Two equal lids close the compartment behind a laser cutter's table, 400 a year. It holds drives and a laser source, so dust must stay out, and fitters will stand on the lids with 1,000 N.

Datum is the lid's centre, x across the machine and y to the rear. Each lid has a field of 822 x 957. Seats about 40 wide run along all four edges, with a gasket that is 2 thick when pressed. The seats have M5 threads at x ±320 with y -462.5 and 456.5, and at x ±390 with y -151.5 and 148.5.

Three ribs of 30 mm square tube, 722 long, will be welded underneath across the machine, at y -221.5, 8.5 and 238.5. A recessed pull needs a 120 x 40 opening at y 348.5 and two M4 threads 140 apart.

With ribs below and seats all round, the lid itself can stay a flat sheet: 2 mm DC01, laser-cut, with no folds. A folded rim would get in the way of the gasket, which needs a plane face along every edge.

The ribs split the field into strips of about 200 mm, and that is all the sheet has to span under a foot. The ribs take the load across to within 10 mm of the side seats. The sheet alone bridges that gap, so the lid's edges need a load test.

I make it 818 x 957 mm, so two lids side by side keep 4 mm between them. Twenty 5.5 mm holes take the screws round the edge. With only the eight that the seats have threads for, the screws stand 640 apart at front and rear and 300 apart at the sides, and between them the foam lifts the 2 mm sheet, so dust can get in. So I add twelve: at x -160, 0 and 160 in the front and rear rows, and at y -301.5, -1.5 and 298.5 in both side rows. I'm asking the seats' designer for an M5 thread under each of the twelve, and the gasket needs 5.5 mm holes to match. Neighbouring screws are then about 175 apart at most. The pull's opening lies between the last rib and the rear seat. Its M4 screws go into clinch nuts, as 2 mm gives them less than three pitches.

The part in build123d (millimetres):

```python
"""Deck lid. All four of its edges lie on the rear compartment's flanges."""

import itertools
from build123d import *

X, Y, Z = Vector(1, 0, 0), Vector(0, 1, 0), Vector(0, 0, 1)
CLEAR = {3: 3.4, 4: 4.5, 5: 5.5, 6: 6.6, 8: 9, 10: 11}
CLINCH = {3: 4.2, 4: 5.4, 5: 6.4}  # holes for self-clinching nuts


def grid(xs, ys, zs):
    """Every point with one of these x, y and z."""
    return [Vector(*p) for p in itertools.product(*(v if isinstance(v, (tuple, list)) else (v,) for v in (xs, ys, zs)))]


def about(middle, reach):
    return (middle - reach, middle + reach)


def shifted(points, by):
    return [p + by for p in points]


LENGTH = 4850
TABLE = 880
SHEET = 2
CABINET_D = 390
BED_Y = (CABINET_D, LENGTH - SHEET)
POST = (150, 100, 6)
ZONE = 860
STATIONS = [BED_Y[0] + POST[1] / 2 + k * ZONE for k in range(5)] + [BED_Y[1] - POST[1] / 2]
DUCT_Y = STATIONS[0] + POST[1] / 2
DUCT_L = 2 * ZONE
BAY_Y = DUCT_Y + 2 * DUCT_L
DECK_Y, DECK_HALF = BAY_Y - 37, 822
DECK_AT = Vector(DECK_HALF / 2, (DECK_Y + LENGTH) / 2, TABLE)
# Neighbouring screws stand close enough to keep the gasket pressed between them
LID_FRONT_SCREWS, LID_REAR_SCREWS = (grid([DECK_AT.X + x for x in (-320, -160, 0, 160, 320)], y, TABLE) for y in (DECK_Y + 16, LENGTH - 22))
LID_INNER_SCREWS, LID_OUTER_SCREWS = (grid(x, (4070, 4220, 4370, 4520, 4670), TABLE) for x in about(DECK_AT.X, 390))
LID_SCREWS, PULL_Y, PULL = LID_FRONT_SCREWS + LID_REAR_SCREWS + LID_INNER_SCREWS + LID_OUTER_SCREWS, 4720, (120, 40)
PULL_SCREWS = grid(about(0, PULL[0] / 2 + 10), 0, 0)


def facing(point, way):
    """A place at the point, with its z along way. Its y points upward only if way is level."""
    return Location(Plane(point, x_dir=Z.cross(way) if abs(way.Z) < 0.5 else X, z_dir=way))


CUT = Mode.SUBTRACT
WAYS = {"x": X, "y": Y, "z": Z}


def square_to(axis, at):
    return {"x": Plane.YZ.offset(at), "y": Plane.XZ.offset(-at), "z": Plane.XY.offset(at)}[axis]


def block(xs, ys, zs, mode=Mode.ADD):
    with Locations((min(xs), min(ys), min(zs))):
        Box(*(max(v) - min(v) for v in (xs, ys, zs)), align=(Align.MIN,) * 3, mode=mode)


def rounds(points, way, d, length, mode=Mode.ADD):
    """Cylinders that start at the points and run along way."""
    with Locations(*[facing(Vector(p), way) for p in points]):
        Cylinder(d / 2, length, align=(Align.CENTER, Align.CENTER, Align.MIN), mode=mode)


def drill(points, way, d, depth):
    rounds(points, way, d, depth, CUT)


def stretch(sketch, axis, span, mode=Mode.ADD):
    """Extrudes a sketch of the other two coordinates over the span along the axis."""
    with BuildPart() as solid:
        extrude(square_to(axis, span[0]) * sketch, amount=span[1] - span[0], dir=WAYS[axis])
    add(solid.part, mode=mode)


def rounded(us, vs, radius):
    with BuildSketch() as sketch:
        with Locations((sum(us) / 2, sum(vs) / 2)):
            RectangleRounded(us[1] - us[0], vs[1] - vs[0], radius)
    return sketch.sketch


def window(axis, span, us, vs, radius=6):
    stretch(rounded(us, vs, radius), axis, span, CUT)


def lid_plate(span):
    block(about(0, DECK_HALF / 2 - 2), about(0, (LENGTH - DECK_Y) / 2), span)
    drill(shifted(LID_SCREWS, -DECK_AT), -Z, CLEAR[5], -span[0])


with BuildPart() as lid:
    lid_plate((-SHEET, 0))
    window("z", (-SHEET, 0), about(0, PULL[0] / 2), about(PULL_Y - DECK_AT.Y, PULL[1] / 2))
    drill(shifted(PULL_SCREWS, Y * (PULL_Y - DECK_AT.Y)), -Z, CLINCH[4], SHEET)

result = lid.part
```
